The valves of an underwater crawler sit in a steel box with a bolted lid. The joint between lid and box must keep out water at 10 m depth, about 1 bar, and survive oil that leaks inside.

Datum: the middle of the lid.

- Box rim: 232 x 371 outside with 8 mm corners; opening 188 x 327 with 3 mm corners.
- Fourteen M6 screws: at 107 either side of the long centre line, 0, 80 and 160 from the middle both ways; and at 45 either side, 176.5 from the middle at both ends.
- Round every screw lies a steel washer, 12 across and 1.6 thick. Lid and rim close onto these washers.
- The lid comes off for service, and the seal should come away in one piece.
- 40 a year.

With the washers as stops, the gap cannot close below 1.6 mm however hard the screws are pulled. At that gap a 2 mm sheet is squeezed by 0.4 mm, or 20 %, enough to seal without crushing. NBR is chosen for the oil inside.

The gasket is a band 5 wide round the box's opening, in one closed ring with no joints to leak: 198 x 337 outside with 8 mm corners, and inside the same as the opening. The screws sit toward the outside of the rim, so the band passes inside their washers and needs no holes. It lies 2 mm clear of them. Squeezed, its edges bulge by about 0.9 mm, so the rubber does not ride up on the washers.

A band over the whole rim, 22 wide with holes for the washers, is too wide for the screws. Rubber so thin can hardly spread between dry faces: at 60 Shore a squeeze of 20 % takes about 18 MPa, which over 228 cm2 makes 410 kN, or 29 kN a screw. A stainless M6 screw gives about 6 kN, so with such a band the lid stops short of the washers. The band 5 wide takes about 2.5 MPa, which over 52 cm2 makes 13 kN, or 0.9 kN a screw. With no holes to hold the washers, each is first glued to the rim, centred on its screw hole. The band is then laid inside them, flush with the opening, and the squeeze holds it against the water: 12.5 N on each mm of its length, where the water pushes inward with 0.16 N.

It is laser-cut from sheet. Forty a year would not pay for a cutting die.

The part in build123d (millimetres):

```python
"""Valve gasket. Its underside lies on z = 0; the middle of the lid is at x = 0, y = 382.5."""

from build123d import *

GASKET_T = 2
BAND_W = 5  # it stays 2 clear of the washers round the screws
BOX_X = 98
BOX_T = 4
BOX_REAR = 215
BOX_FRONT = 550
OPENING_R = 3
CUT = Mode.SUBTRACT


def outline(corners):
    """A sketch through corners (x, y), or (x, y, radius) where they are rounded."""
    with BuildSketch() as sketch:
        Polygon(*[c[:2] for c in corners], align=None)
        for x, y, radius in (c for c in corners if len(c) == 3):
            fillet(sketch.vertices().sort_by_distance((x, y, 0))[0], radius)
    return sketch.sketch


def oblong(x0, x1, y0, y1, *radius):
    (x0, x1), (y0, y1) = sorted((x0, x1)), sorted((y0, y1))
    return outline([(x0, y0, *radius), (x1, y0, *radius), (x1, y1, *radius), (x0, y1, *radius)])


t = GASKET_T

with BuildPart() as top:
    with BuildSketch():
        add(oblong(BOX_T - BOX_X - BAND_W, BOX_X - BOX_T + BAND_W, BOX_REAR + BOX_T - BAND_W, BOX_FRONT - BOX_T + BAND_W,
                   OPENING_R + BAND_W))
        add(oblong(BOX_T - BOX_X, BOX_X - BOX_T, BOX_REAR + BOX_T, BOX_FRONT - BOX_T, OPENING_R), mode=CUT)
    extrude(amount=t)

result = top.part
```
